The lower shell of a robot's head is spun sheet, only 0.8 mm thick. Its flat floor hangs below the flange of the bearing hub, and three M3 screws from underneath hold it there. This part goes between screws and sheet, so that the shell's load doesn't land on three small heads.

- Hub: 29 mm across where it passes through the floor, with a 48 mm flange above the sheet.
- Screws: on a 41 mm circle, 120° apart, heads 5.7 mm across and 1.65 mm high.
- Below: a fixed neck sleeve starts 1 mm under the floor. Its mouth is 49 mm across and at least 14 mm deep. Our part turns inside it and must never touch.

Worst load: 30 N down at the head's edge, 97 mm from the axis. One a year.

The load tips the shell with 30 × 0.097 = 2.9 N m. On three bare screws that would be up to 2,910 / (1.5 × 20.5) = 95 N at one head, in sheet that bends easily round a 5.7 mm disc. A flat ring turns the three points into a continuous edge opposite the hub's flange.

It is laser-cut from 5052 aluminium and tumbled to take off the burr. At 2 mm it is two and a half times as thick as the floor, and stiff enough to press between screws that stand 35.5 mm apart.

The outside is 47.5 mm. That nearly matches the flange above and leaves 0.75 mm all round in the sleeve's mouth. The hole is 29.6 mm, to slip over the hub, and the three screw holes are 3.4 mm.

CAD program (build123d, mm):

```python
"""Clamp ring."""

import math
from build123d import *

HUB_D = 29
HUB_PCD, HUB_SCREWS = 41, 3
CLAMP_RING_D, CLAMP_RING_T = 47.5, 2  # clamps the lower bowl's floor to the hub all round
M3_CLEAR = 3.4


def polar(r, angle, centre=(0, 0)):
    return centre[0] + r * math.cos(math.radians(angle)), centre[1] + r * math.sin(math.radians(angle))


HUB_HOLES = [polar(HUB_PCD / 2, 360 * k / HUB_SCREWS) for k in range(HUB_SCREWS)]
LOWER_HUB_HOLE = HUB_D + 0.6
outside = CLAMP_RING_D
hole = LOWER_HUB_HOLE
thick = CLAMP_RING_T
spots = HUB_HOLES
spot_d = M3_CLEAR

with BuildPart() as disc:
    with BuildSketch():
        Circle(outside / 2)
        Circle(hole / 2, mode=Mode.SUBTRACT)
        for spot in spots:
            with Locations(spot):
                Circle(spot_d / 2, mode=Mode.SUBTRACT)
    extrude(amount=thick)

result = disc.part
```
